A steering servo's middle case. Heights from its base, x from the output axis, in mm.

- Cover seams at 1.8 and 16.6; upper outline 36 x 14.8, centred at x 6.2; four 1.4 screws through, on 33 x 12.
- Motor at x 14.25: 12 round, 10 along x, face at 17.2; 4 nose; two M1.6 holes 9 apart across; 2.34 pinion to 19.55.
- Angle sensor at x 0: 9.5 square, 4 thick, face at 10.5, 4.5 nose.
- Output: 3.95 foot, 16.2 to 20.8, under a wheel pressing 100 N; its 1.5 pin at radius 3.9 hangs to 18.2. Stop it ±95° from -x against 113 N.
- Gear pins: 1.5 from 15.9 at x 7.85; 1.2 from 20.4 at x 13.85.
- First wheel, on larger pin: 11.22 across, 18.2 to 19.2.
- Second gear, 5.4 inside, rests at 21.9.
- Boot notch: 5.6 x 2.4, -x end, centred at 3.
- 200,000 yearly.

The outer pin stands almost over the motor's shaft, so its socket needs something to stand on. I build a 5 mm bridge over the motor pinion, which leaves 0.2 mm inside the second gear. Part of the bridge overhangs the first wheel. I cut the output's boss and the stop lugs back, so that the wheel can be lowered 1.2 mm to one side and slid under.

Glass-filled PA6 is moulded with every seat to size: 1.49 and 1.19 mm for the pins, 4.02 mm for the motor's nose and 4 mm for the foot. The deck is 0.8 mm thick, and the outer walls are 1 mm at the open end with 0.5° of draft.

Each lug is hollowed to the stop pin's radius. That spreads 113 N over about 1.45 x 2.4 mm, or 33 MPa. Four ribs press 0.04 mm on the sensor so that it cannot twist, and two cross walls guide the motor's flats.

The part in build123d (millimetres):

```python
"""Middle case. All seats are moulded to size."""

import math
from build123d import *

DRAFT = 0.5
CASE_L, CASE_W, CASE_R = 36, 14.8, 1  # at the upper seam
CASE_X = 6.2  # middle of the case, from the output axis
LOWER_SEAM = 1.8
UPPER_SEAM = 16.6
SEAM_BREAK = 0.1
SCREW_L, SCREW_W = 33, 12  # pattern of the case screws
WALL = 1
RIB_T = 0.9
DECK_Z, DECK_T, LEDGE_Z = 18, 0.8, 15.7
SKIRT_T = 0.8
FIT, PLAY = 0.1, 0.05  # room a side in moulded fits, and on the diameter in round seats
POST_R = 1.8
SCREW_CLEAR_D = 1.6
LEAD_IN, SEAT_LEAD_IN, INSIDE_R = 0.3, 0.15, 0.25
PIN_PAD_D = 3.2
DECK_BOSS_D, POT_SEAT_D = 5.8, 6.4  # the output's boss above and below the deck
BRIDGE_D, BRIDGE_FOOT_D, BRIDGE_ROOM_D = 5, 6, 2.8  # carries the outer pin over the motor pinion
CRADLE_Z, POT_KEY_Z, POT_KEY_GAP = 8, 8, 6.4  # ribs round motor and potentiometer
POT_GRIP, POT_CLAMP = 0.04, 0.05  # each rib presses so far on the potentiometer; the screws' bosses end so far short of its back
LUG_L, LUG_W = 3.5, 12.2  # length of the stops, and width over both
RUN, END_FLOAT = 0.2, 0.15  # least gap between a wheel and what it passes, and each gear's axial play
GAP = RUN + END_FLOAT  # above a wheel, so that RUN is left when it floats up
STAGE_1 = (0.2, 9, 55, 0.45, -0.45, 0.025)  # brass on acetal
STAGE_2 = (0.2, 12, 48, 0.6, -0.6, 0.02)  # bronze on steel
STAGE_3 = (0.3, 9, 30, 0.45, 0.05, 0.012)  # steel on steel; 35 N at stall, 215 MPa at the wheel's roots
STAGE_4 = (0.4, 9, 29, 0.45, 0.25, 0.012)  # steel on brass; 81 N at stall, 125 MPa at the wheel's roots
MIDDLE_X = 7.85  # centres of the last stage, opened for its shifts
OUTER_X = MIDDLE_X + STAGE_2[0] * (STAGE_2[1] + STAGE_2[2]) / 2
MOTOR_X = MIDDLE_X + STAGE_1[0] * (STAGE_1[1] + STAGE_1[2]) / 2
WHEEL_1_T = 1
WHEEL_2_T = 0.9
WHEEL_1_Z = DECK_Z + RUN
WHEEL_2_Z = WHEEL_1_Z + WHEEL_1_T + GAP
WHEEL_4_Z = PINION_3_Z = WHEEL_2_Z + WHEEL_2_T + GAP
MOTOR_PINION_Z, MOTOR_PINION_L = 18.05, 1.5
SLIDE_IN = 1.2  # gear 1 is lowered so far from its place, and slid under the bridge
BRIDGE_Z = 21.9
PIN_GRIP = 0.01
RUNNING, BREAK = 0.02, 0.1  # play of the gears on their pins, of journal and motor nose; edge break
MIDDLE_PIN_D, MIDDLE_PIN_L, OUTER_PIN_D, OUTER_PIN_L, PIN_TOP_Z = 1.5, 11.9, 1.2, 7.4, 27.8
STOP_D = 1.5
STOP_R = 3.9
TRAVEL, OVERTRAVEL = 90, 5  # the controller's range each way, and from there to the stops
FOOT_Z = 16.2
FOOT_BORE = 4
MOTOR_D = 12
MOTOR_FLATS = 10
MOTOR_NOSE_D = 4
MOTOR_HOLES = 9
MOTOR_CLEAR_D = 1.8
POT_Z, POT_W, POT_T, POT_NOSE_D, POT_NOSE_H = 10.5, 9.5, 4, 4.5, 1  # front face, body and bushing
POT_SCREW_X = 6.5
POT_PILOT_D = 1.4
BOOT_Z = 3
BOOT_NOTCH = (5.6, 2.4)
LEAN = math.tan(math.radians(DRAFT))
FLARE = (UPPER_SEAM - LOWER_SEAM) * LEAN  # the middle case is so much larger, a side, at its open end
BASE_X = CASE_X - CASE_L / 2 - FLARE  # the wall that the boot sits in
MOTOR_Z = DECK_Z - DECK_T
PIN_BOSS_Z = PIN_TOP_Z - MIDDLE_PIN_L - RIB_T
STOP_ANGLE = TRAVEL + OVERTRAVEL
WINDOW_Z = MOTOR_PINION_Z + MOTOR_PINION_L + RUN
CORNERS = [(CASE_X + i * SCREW_L / 2, j * SCREW_W / 2) for i in (-1, 1) for j in (-1, 1)]
MOTOR_SCREWS = [(MOTOR_X, j * MOTOR_HOLES / 2) for j in (-1, 1)]
POT_SCREWS = [(i * POT_SCREW_X, 0) for i in (-1, 1)]
UP = (Align.CENTER, Align.CENTER, Align.MIN)


def level(z):
    return Plane.XY.offset(z)


def wheel_of(stage):
    return stage[0], stage[2], stage[4], stage[5]


def tip_d(gear):
    """Pinions are topped by a tenth of the module, which keeps a land on their teeth."""
    module, teeth, shift, _ = gear
    return round(module * (teeth + 2 + 2 * shift - 0.2 * (teeth < 17)), 2)


WHEEL_1_SWEEP, WHEEL_3_SWEEP, WHEEL_4_SWEEP = [tip_d(wheel_of(stage)) / 2 + RUN for stage in (STAGE_1, STAGE_3, STAGE_4)]


def polar(radius, angle):
    return radius * math.cos(angle), radius * math.sin(angle)


def case_outline(grow=0.0, corner=0.0):
    """The case in plan, grown by so much a side; corner clears that radius round each screw, out to the walls."""
    with BuildSketch(mode=Mode.PRIVATE) as outline:
        with Locations((CASE_X, 0)):
            RectangleRounded(CASE_L + 2 * grow, CASE_W + 2 * grow, max(CASE_R + grow, LEAD_IN))
        if corner:
            add(corner_outline(corner), mode=Mode.SUBTRACT)
    return outline.sketch


def corner_outline(radius):
    """The four corners of the case, each rounded about its screw."""
    with BuildSketch(mode=Mode.PRIVATE) as outline:
        with Locations((CASE_X, 0)), GridLocations(SCREW_L + 2 * radius, SCREW_W + 2 * radius, 2, 2):
            RectangleRounded(4 * radius, 4 * radius, radius)
    return outline.sketch


def motor_outline(grow=0.0):
    with BuildSketch(mode=Mode.PRIVATE) as outline:
        Circle(MOTOR_D / 2 + grow)
        Rectangle(MOTOR_FLATS + 2 * grow, 2 * MOTOR_D, mode=Mode.INTERSECT)
    return outline.sketch


def half_section(points):
    """Radius and height of a turned shape, to be revolved about Z."""
    with BuildSketch(Plane.XZ, mode=Mode.PRIVATE) as outline:
        Polygon(*points, align=None)
    return outline.sketch


def socket(d, depth, lead=LEAD_IN):
    """A hole along +Z with a lead-in at its mouth."""
    with BuildPart(mode=Mode.PRIVATE) as hole:
        revolve(half_section([(0, 0), (d / 2 + lead * 0.6, 0), (d / 2, lead), (d / 2, depth), (0, depth)]), Axis.Z)
    return hole.part


def post(d, height, draft=DRAFT):
    """A drafted boss or core pin, d across at z = 0; a negative height hangs down."""
    with BuildPart(mode=Mode.PRIVATE) as cone:
        revolve(half_section([(0, 0), (d / 2, 0), (d / 2 - abs(height) * math.tan(math.radians(draft)), height), (0, height)]), Axis.Z)
    return cone.part


def drafted(outline, z0, z1, angle=DRAFT):
    """An outline drawn from z0 to z1, its sides leaning in as they go."""
    neutral = Plane((0, 0, z0), z_dir=(0, 0, z1 - z0))
    prisms = [Solid.extrude(level(z0) * face, (0, 0, z1 - z0)) for face in outline.faces()]
    return [prism.draft(prism.faces().filter_by(Axis.Z, reverse=True), neutral, angle) for prism in prisms]


def motor_room():
    """The hollow of the middle case"""
    with BuildSketch(mode=Mode.PRIVATE) as keys:
        with GridLocations(POT_W + RIB_T - 2 * (POT_GRIP + (MOTOR_Z - POT_Z) * LEAN), 0, 2, 1):
            Rectangle(RIB_T, CASE_W)
        Rectangle(CASE_L, POT_KEY_GAP, mode=Mode.SUBTRACT)
    with BuildPart(mode=Mode.PRIVATE) as room:
        add(drafted(case_outline(FLARE - WALL, POST_R), LOWER_SEAM, LEDGE_Z))
        add(drafted(case_outline(-SKIRT_T - WALL, POST_R + RIB_T), LEDGE_Z, MOTOR_Z))
        fillet(room.edges().group_by(Axis.Z)[-1], INSIDE_R)
        # two cross walls guide the motor's flats; four ribs spring against the potentiometer's sides
        for side, end in ((-1, PIN_BOSS_Z), (1, CRADLE_Z)):
            with BuildSketch(mode=Mode.PRIVATE) as cradle:
                with Locations((MOTOR_X + side * ((MOTOR_FLATS + WALL) / 2 + FIT), 0)):
                    Rectangle(WALL, CASE_W)
            add(drafted(cradle.sketch, MOTOR_Z, end), mode=Mode.SUBTRACT)
        add(drafted(keys.sketch, MOTOR_Z, POT_KEY_Z), mode=Mode.SUBTRACT)
    return room.part


boss_end = POT_Z - POT_T + POT_CLAMP
stop_x, stop_y = polar(STOP_R, math.radians(180 - STOP_ANGLE))
with BuildPart() as case:
    add(drafted(case_outline(FLARE), LOWER_SEAM, UPPER_SEAM))
    chamfer(case.edges().group_by(Axis.Z)[-1], SEAM_BREAK)
    # the deck rises into the top cover as its spigot
    add(drafted(case_outline(-SKIRT_T - FIT, POST_R + FIT), UPPER_SEAM, DECK_Z, 4 * DRAFT))
    chamfer(case.edges().group_by(Axis.Z)[-1], RUN)
    add(motor_room(), mode=Mode.SUBTRACT)
    # the potentiometer's seat and its two screw bosses, on one rib
    with Locations((0, 0, MOTOR_Z)):
        add(post(POT_SEAT_D, POT_Z - MOTOR_Z))
        with Locations(*POT_SCREWS):
            add(post(2 * (POT_SCREW_X - POT_W / 2), boss_end - MOTOR_Z))
    with BuildSketch(mode=Mode.PRIVATE) as rib:
        Rectangle(2 * POT_SCREW_X, WALL)
    add(drafted(rib.sketch, MOTOR_Z, POT_Z))
    # two lugs cradle the output's pin past the ends of its travel, and a boss between them takes its thrust
    for top, lugs in ((WHEEL_4_Z - RUN, True), (WHEEL_4_Z, False)):
        with BuildSketch(level(DECK_Z)):
            Circle(DECK_BOSS_D / 2)
            if lugs:
                with Locations((stop_x + RUN, 0)):
                    Rectangle(LUG_L, LUG_W, align=(Align.MIN, Align.CENTER))
                with Locations((stop_x, stop_y), (stop_x, -stop_y)):
                    Circle(STOP_D / 2, mode=Mode.SUBTRACT)
            with Locations((MIDDLE_X - SLIDE_IN, 0)):
                Circle(WHEEL_1_SWEEP - FIT, mode=Mode.SUBTRACT)
        extrude(amount=top - DECK_Z)
    # boss and pad of the middle pin
    with Locations((MIDDLE_X, 0, MOTOR_Z)):
        add(post(PIN_PAD_D, PIN_BOSS_Z - MOTOR_Z))
        add(post(PIN_PAD_D, WHEEL_1_Z - MOTOR_Z))
    # bridge over the motor pinion; its roof overhangs the first wheel only above the motor's seat, which so stays a whole ring
    with BuildPart():
        with Locations((OUTER_X, 0, DECK_Z)):
            Cylinder(BRIDGE_FOOT_D / 2, WHEEL_1_Z + WHEEL_1_T - DECK_Z, align=UP)
            add(post(BRIDGE_D, BRIDGE_Z - DECK_Z))
        with Locations((MIDDLE_X, 0, DECK_Z)):
            Cylinder(WHEEL_1_SWEEP, BRIDGE_Z - DECK_Z, align=UP, mode=Mode.SUBTRACT)
        with Locations((MOTOR_X, 0, WINDOW_Z)):
            Cylinder(MOTOR_NOSE_D / 2 - FIT, BRIDGE_Z - WINDOW_Z, align=UP)
    # seats of motor, potentiometer, shaft and pins
    extrude(Pos(MOTOR_X, 0, LEDGE_Z - WALL) * motor_outline(FIT), MOTOR_Z - LEDGE_Z + WALL, mode=Mode.SUBTRACT)
    with Locations((MOTOR_X, 0, MOTOR_Z)):
        add(socket(MOTOR_NOSE_D + RUNNING, DECK_T, SEAT_LEAD_IN), mode=Mode.SUBTRACT)
        Cylinder(BRIDGE_ROOM_D / 2, WINDOW_Z - MOTOR_Z, align=UP, mode=Mode.SUBTRACT)
    with Locations(level(MOTOR_Z)), Locations(*MOTOR_SCREWS):
        Cylinder(MOTOR_CLEAR_D / 2, DECK_T, align=UP, mode=Mode.SUBTRACT)
    with Locations((0, 0, POT_Z)):
        add(socket(POT_NOSE_D + PLAY, POT_NOSE_H + RUN), mode=Mode.SUBTRACT)
        add(post(POT_NOSE_D, FOOT_Z - POT_Z), mode=Mode.SUBTRACT)
    with Locations(Pos(0, 0, WHEEL_4_Z) * Rot(180, 0, 0)):
        add(socket(FOOT_BORE, WHEEL_4_Z - FOOT_Z), mode=Mode.SUBTRACT)
    with Locations(level(boss_end)), Locations(*POT_SCREWS):
        add(socket(POT_PILOT_D, PIN_BOSS_Z - BREAK - boss_end), mode=Mode.SUBTRACT)
    for x, mouth, d, length in ((MIDDLE_X, WHEEL_1_Z, MIDDLE_PIN_D, MIDDLE_PIN_L), (OUTER_X, BRIDGE_Z, OUTER_PIN_D, OUTER_PIN_L)):
        with Locations(Pos(x, 0, mouth) * Rot(180, 0, 0)):
            add(socket(d - PIN_GRIP, mouth - PIN_TOP_Z + length, SEAT_LEAD_IN), mode=Mode.SUBTRACT)
    # screw holes through the posts, and the boot's notch
    with Locations(level(LOWER_SEAM)), Locations(*CORNERS):
        add(post(SCREW_CLEAR_D + 2 * FLARE, UPPER_SEAM - LOWER_SEAM), mode=Mode.SUBTRACT)
    with Locations((BASE_X, 0, BOOT_Z)):
        Box(4 * WALL, *BOOT_NOTCH, mode=Mode.SUBTRACT)

result = case.part
```
